Two flat lugs of a hand cutter lie one on the other and must swing up to about 23° at each stroke without wobble. Heights run up from the outer face of the lower lug. That lug is 2.99 mm thick, with a 5 mm bore and a 7.2 mm counterbore 0.8 mm deep. The upper lug begins at 3.01 mm and ends at 8 mm. Its 5 mm bore stops on a flat floor at 4.5 mm, and an M3.5 × 0.6 thread runs from 5.2 mm to the top. The part joins the lugs and carries up to 2,500 N across the plane between them. Total end play should be about 0.03 mm, without adjustment by a fitter. The joint is oiled and steam sterilised at 134 °C. Each tool has two, so 40,000 are needed a year.

End play that needs no fitter has to come from ground lengths. The screw therefore has a shoulder 3.71 mm long that tightens on the floor of the upper bore, and the head stops just short of clamping the lower lug.

The shoulder is 4.97 mm in diameter, for 0.03 mm of running clearance. It crosses the plane between the lugs, so the thread takes no direct shear: 2,500 N / 19.4 mm² = 130 MPa. A 3.1 mm neck, 0.6 mm long, gives the rolled thread its run-out and lets the shoulder seat squarely.

The 7 mm head has a 0.8 mm slot and a domed face. The far end closes in a low dome 0.25 mm proud. Stainless 420 is cold headed, slotted, turned for the groove and chamfer described below, thread rolled, hardened to 48 HRC, then ground on the shoulder and both its ends. Thread locker holds it.

The screw leaves room for the corners that grinding and boring leave. A wheel radius of 0.1 mm under the head would stand 0.05 mm high at the edge of the lower bore, more than the whole end play, and the joint would bind. A round groove of 0.2 mm radius, centred on that corner, takes its place. It cuts into the head as well as the shoulder, since both are ground and the wheel would leave its radius on either. A 0.1 mm corner in the upper bore would likewise hold a sharp shoulder 0.05 mm off its seat and add that to the end play, so the shoulder's far edge has a 0.2 mm chamfer.

The part in CadQuery (millimetres):

```python
"""Pivot screw. Its shoulder bears in both lugs, and is tightened on its seat in the tapped one, with thread locker.

Heights here run up from the middle of the joint, 4 mm above the outer face of the lower lug.
"""

import math

import cadquery as cq

HALF = 4  # half the thickness of the two lugs together
HEAD_PLAY = 0.01
RUN = 0.03  # off each pivot's shaft
LAP_Z = -1  # the lugs meet below the mid plane, so that the tapped one is the thicker
THREAD_D = 3.5
THREAD_PITCH = 0.6
SHOULDER_D, HEAD_D, HEAD_H, HEAD_SUNK, HEAD_SLOT = 5, 7, 1.7, 0.8, 0.8  # slotted head below
PILOT = 1.5  # the shoulder reaches so far into the tapped lug, and is tightened on the floor of its bore
SCREW_UNDER, SCREW_SEAT = HEAD_SUNK - HALF - HEAD_PLAY, LAP_Z + PILOT  # heights
RUN_OUT = SCREW_SEAT + THREAD_PITCH
SCREW_NECK = THREAD_D - 0.65 * THREAD_PITCH  # as thread rolling leaves it
DOME = 0.25
RELIEF_R = 0.2  # round groove in the corner under the head, into both ground faces, clear of the wheel's radius
SEAT_CHAMFER = 0.2  # clears the corner that boring leaves in the tapped lug


def dome_drop(rim, height):
    """How far a dome falls from its crown by half its rim's radius."""
    radius = (rim**2 + height**2) / (2 * height)
    return radius - math.sqrt(radius**2 - (rim / 2) ** 2)


top, shoulder = SCREW_UNDER - HEAD_H, (SHOULDER_D - RUN) / 2
head_rim, end_rim = (HEAD_D / 2, top + 2 * DOME), (SCREW_NECK / 2, HALF)
screw = (
    cq.Workplane("XZ")
    .moveTo(0, top)
    .threePointArc((HEAD_D / 4, top + dome_drop(HEAD_D / 2, 2 * DOME)), head_rim)
    .lineTo(HEAD_D / 2, SCREW_UNDER)
    .lineTo(shoulder + RELIEF_R, SCREW_UNDER)
    .threePointArc(
        (shoulder - RELIEF_R / math.sqrt(2), SCREW_UNDER - RELIEF_R / math.sqrt(2)),
        (shoulder, SCREW_UNDER + RELIEF_R),
    )
    .lineTo(shoulder, SCREW_SEAT - SEAT_CHAMFER)
    .lineTo(shoulder - SEAT_CHAMFER, SCREW_SEAT)
    .lineTo(SCREW_NECK / 2, SCREW_SEAT)
    .lineTo(SCREW_NECK / 2, RUN_OUT)
    .lineTo(THREAD_D / 2, RUN_OUT)
    .lineTo(THREAD_D / 2, HALF - (THREAD_D - SCREW_NECK) / 2)
    .lineTo(*end_rim)
    .threePointArc((SCREW_NECK / 4, HALF + DOME - dome_drop(SCREW_NECK / 2, DOME)), (0, HALF + DOME))
    .close()
    .revolve(360, (0, 0, 0), (0, 1, 0))
)
slot = cq.Workplane("XY", origin=(0, 0, top)).box(2 * HEAD_D, HEAD_SLOT, 2 * HEAD_SLOT)

result = screw.cut(slot)
```
